- Frame of a palm-sized filming quadcopter; 100 a year.
- Datum: centre of the underside, x left, y to the tail.
- Four motors below at (±26.5, ±26.5), each on four M2 screws on a 9 mm circle; 2 W of heat each.
- Six M2 posts below at (±53, 0) and (±9.3, ±59). They carry a guard 15 mm down that takes 50 N sideways, with 1.5 mm between guard and blades.
- Controller: 25.5 mm screw square at the centre, its grommets starting 3.2 mm down.
- Transmitter: M2, 16 mm square round (0, 30).
- Camera foot on top: M2 at (±10.2, -42) and (0, -34.5). These screws must not touch the plate.
- Pilot camera, 14 mm wide, tilts through the plate's level between y = -54 and -40; its 8.6 mm lens barrel reaches y = -59.
- Battery 17 mm deep across y = 8, under a 15 mm strap.
- Battery plug against the underside, with a cross recess 2.2 wide and 0.6 deep at y = 54.4. A bracket on the tail posts holds it up from below, with a rib of its own in a like recess.

The bump decides this plate: if it bends, the posts tip and the blade gap closes. I use a diamond truss, 4 mm thick, whose outer bars are 6.9 mm wide. At 3 mm it would keep only 27/64 of that stiffness.

ASA stands the motors' heat. Printed solid with the top face on the bed, the truss bends along its layers, and the controller's 3.2 mm bosses rise without support.

The camera foot's holes are 2.7 mm, which leaves 0.35 mm round each screw. Beside the pilot camera's 15 mm opening that leaves a wall of only 1.35 mm, so a doubler brings the plate to 6 mm there, with a long run-out behind.

Two slots, 16.2 x 2 mm, take the strap at the battery's front and rear edges. A rib 1.8 mm wide and 0.6 mm high drops into the plug's recess and the tail bracket keeps it there, so the plug needs no glue.

The model, in CadQuery:

```python
"""Top plate."""

import cadquery as cq

ARM = 26.5  # each motor's distance from both centre lines
PLATE_T = 4
END_POST = (9.3, 59)
POSTS = [(2 * ARM, 0), (-2 * ARM, 0)] + [(sx * END_POST[0], sy * END_POST[1]) for sy in (-1, 1) for sx in (1, -1)]
M2_CLEAR = 2.3
PILOT = 1.6  # for 2 mm thread-forming screws
BOSS_D = 4.8
TRUSS_OUT, TRUSS_IN = 56.8, 47  # where the outer and inner edges of the diamond cross the centre lines
SPOKE = 4.6  # the edges of each motor arm cross the centre lines here
BODY_X = 15.5
SPINE_X = 6.8
END_X, END_Y = 12.3, 61
MOTOR_PAD_R = 7
POST_PAD_R = 3.2
WINDOW_Y = 19.5
FORK_X, FORK_Y = 7.5, -40  # the opening for the pilot camera
DOUBLER_T, DOUBLER_X = 2, 15.5  # the plate is thicker underneath where the foot's screws pass the roots of the nose prongs
DOUBLER_Y, DOUBLER_RAMPS = (-44.5, -31.5), (0.8, 10)  # its flat, and its run-outs ahead and behind
DOUBLER_NOTCH = (9, 4)  # clears the pilot camera's plug and leads
KEYHOLE = (27, 41.5)
VENT_Y = 50.5
PACK_Y = 8  # its middle lies this far behind the centre, against the camera's weight
STRAP_W, STRAP_T, STRAP_SPAN = 15, 1, 16
STRAP_SLOT = (STRAP_W + 1.2, 2)
MOTOR_PCD = 9
FC_PITCH = 25.5
FC_BOSS_H = 3.2
FC_HOLES = [(sx * FC_PITCH / 2, sy * FC_PITCH / 2) for sy in (1, -1) for sx in (1, -1)]
VTX_Y = 30
VTX_PITCH = 16
VTX_HOLES = [(sx * VTX_PITCH / 2, VTX_Y + sy * VTX_PITCH / 2) for sy in (1, -1) for sx in (1, -1)]
XT30 = (10.2, 10, 5.2)
XT30_Y = 52
GRIP_Y = 2.4
GRIP_DEPTH = 0.6
KEY_W = 1.8
NANO_W = 14
FOOT_HOLES = [(10.2, -42), (-10.2, -42), (0, -34.5)]
DAMPER_CLEAR = 2.7
TRUSS_T = PLATE_T + DOUBLER_T  # the truss is drawn through both plate and doubler


def rounded_polygon(points, radius):
    return (
        cq.Workplane("XY", origin=(0, 0, -DOUBLER_T))
        .polyline(points)
        .close()
        .extrude(TRUSS_T)
        .edges("|Z")
        .fillet(radius)
    )


def rounded_rectangle(x, y, width, height, radius):
    return (
        cq.Workplane("XY", origin=(x, y, -DOUBLER_T))
        .rect(width, height)
        .extrude(TRUSS_T)
        .edges("|Z")
        .fillet(radius)
    )


flank = [(END_X, END_Y), (END_X, TRUSS_OUT - END_X), (TRUSS_OUT, 0), (END_X, END_X - TRUSS_OUT), (END_X, -END_Y)]
outline = rounded_polygon(flank + [(-x, -y) for x, y in flank], 2.8)
apex = ((TRUSS_IN + SPOKE) / 2, (TRUSS_IN - SPOKE) / 2)
side = [(BODY_X, BODY_X - SPOKE), apex, (TRUSS_IN, 0), (apex[0], -apex[1]), (BODY_X, SPOKE - BODY_X)]
inner = [(SPINE_X, WINDOW_Y), (SPINE_X + 3.5, WINDOW_Y), (WINDOW_Y - SPOKE - 2, WINDOW_Y - 2), apex[::-1], (SPINE_X + 3.5, TRUSS_IN - SPINE_X - 3.5), (SPINE_X, TRUSS_IN - SPINE_X - 4.5)]
windows = [rounded_polygon([(sx * x, y) for x, y in side], 1) for sx in (1, -1)]
windows += [rounded_polygon([(sx * x, sy * y) for x, y in inner], 1) for sx in (1, -1) for sy in (1, -1)]

motors = [(sx * ARM, sy * ARM) for sx in (1, -1) for sy in (1, -1)]
motor_r = MOTOR_PCD / 2
motor_holes = [(x + dx, y + dy) for x, y in motors for dx, dy in ((motor_r, 0), (0, motor_r), (-motor_r, 0), (0, -motor_r))]

truss = outline
for window in windows:
    truss = truss.cut(window)
truss = (
    truss.pushPoints(motors)
    .circle(MOTOR_PAD_R)
    .extrude(TRUSS_T)
    .pushPoints(POSTS[2:] + VTX_HOLES)
    .circle(POST_PAD_R)
    .extrude(TRUSS_T)
    .cut(rounded_rectangle(0, FORK_Y - NANO_W / 2, 2 * FORK_X, NANO_W, 1))
    .cut(rounded_rectangle(0, FORK_Y - 25 / 2, 2 * (END_POST[0] - POST_PAD_R), 25, 1))
    .pushPoints([(0, sum(KEYHOLE) / 2)])
    .slot2D(KEYHOLE[1] - KEYHOLE[0], 2, 90)
    .cutBlind(TRUSS_T)
    .pushPoints([(0, KEYHOLE[1] - 3)])
    .slot2D(6.4, 3.6, 90)
    .cutBlind(TRUSS_T)
    .cut(rounded_polygon([(-2.6, VENT_Y - 1.4), (2.6, VENT_Y - 1.4), (0, VENT_Y + 2.6)], 0.8))
)
for sy in (1, -1):
    truss = truss.cut(rounded_rectangle(0, PACK_Y + sy * (STRAP_SPAN + STRAP_T) / 2, *STRAP_SLOT, 0.8))
truss = (
    truss.pushPoints(POSTS + VTX_HOLES + motor_holes)
    .circle(M2_CLEAR / 2)
    .cutBlind(TRUSS_T)
    .pushPoints(FOOT_HOLES)
    .circle(DAMPER_CLEAR / 2)
    .cutBlind(TRUSS_T)
)

# the doubler under the camera's foot
(front, rear), (ahead, behind) = DOUBLER_Y, DOUBLER_RAMPS
notch = cq.Workplane("XY", origin=(0, FORK_Y, 0)).slot2D(*DOUBLER_NOTCH).extrude(-DOUBLER_T)
doubler = (
    cq.Workplane("YZ")
    .polyline([(front - ahead, 0), (front, -DOUBLER_T), (rear, -DOUBLER_T), (rear + behind, 0)])
    .close()
    .extrude(DOUBLER_X, both=True)
    .cut(notch)
)
slab = cq.Workplane("XY").box(3 * TRUSS_OUT, 3 * TRUSS_OUT, PLATE_T, centered=(True, True, False))
plate = truss.intersect(slab.union(doubler))

# the battery plug's upper rib
rib = cq.Workplane("XY", origin=(0, XT30_Y + GRIP_Y, 0)).rect(XT30[0] - 1, KEY_W).extrude(-GRIP_DEPTH)
# bosses for the flight controller
bosses = cq.Workplane("XY").pushPoints(FC_HOLES).circle(BOSS_D / 2).extrude(-FC_BOSS_H)
pilots = cq.Workplane("XY", origin=(0, 0, -FC_BOSS_H)).pushPoints(FC_HOLES).circle(PILOT / 2).extrude(FC_BOSS_H + 2)

result = plate.union(rib).union(bosses).cut(pilots)
```
